A warehouse robot drives and brakes on two of these treads, 400 a year, on smooth and sometimes dusty concrete at up to 1.5 m/s. The tread sits on an aluminium rim 144 mm in diameter and 50 mm wide, which has two grooves 4.15 mm wide and 1.5 mm deep, each starting 14 mm from a side face. The axle runs 80 mm above the floor. Each wheel carries up to 1.1 kN and passes up to 54 N m, and it must not mark the floor or creep on its rim.

Rim and axle height leave 8 mm for the tread. I choose a grey polyurethane of 92 Shore A: hard enough to carry 1.1 kN on a thin layer, yet with more grip than a hard plastic wheel.

It is injected round the blasted and primed rim, so there is no separate ring to stretch on or to creep. At 54 N m the rim passes 54 / 0.072 = 750 N, nearly all of it just above the patch where the tread meets the floor. I reckon that patch at some 15 mm long and, between the edge radii, 42 mm wide: 750 / 630 = 1.2 MPa on the bond, where polyurethane on a well primed rim holds several MPa. The material also fills both grooves, which hold the tread sideways if the bond starts to lift at an edge.

The tread is as wide as the rim, 50 mm, and its outer edges have a 4 mm radius so that they don't tear when the robot spins on the spot. The mould parts at the middle of the tread.

CAD program (CadQuery, mm):

```python
"""Tyre. Polyurethane of 92 Shore A, moulded onto the blasted and primed rim."""

import cadquery as cq

WHEEL_D = 160
WHEEL_W = 50
TREAD_T = 8

HUB_D = WHEEL_D - 2 * TREAD_T
GROOVE_W, GROOVE_DEPTH, GROOVE_FROM_FACE = 4.15, 1.5, 14  # the tread keys into two grooves


def rim_grooves():
    return (
        cq.Workplane("XY")
        .pushPoints([(0, 0)])
        .circle(HUB_D / 2)
        .circle(HUB_D / 2 - GROOVE_DEPTH)
        .extrude(GROOVE_W)
    )


tyre = (
    cq.Workplane("XY")
    .circle(WHEEL_D / 2)
    .circle(HUB_D / 2)
    .extrude(WHEEL_W)
    .edges(cq.selectors.RadiusNthSelector(-1))
    .fillet(4)
)
for z in (GROOVE_FROM_FACE, WHEEL_W - GROOVE_FROM_FACE - GROOVE_W):
    tyre = tyre.union(rim_grooves().translate((0, 0, z)))

result = tyre
```
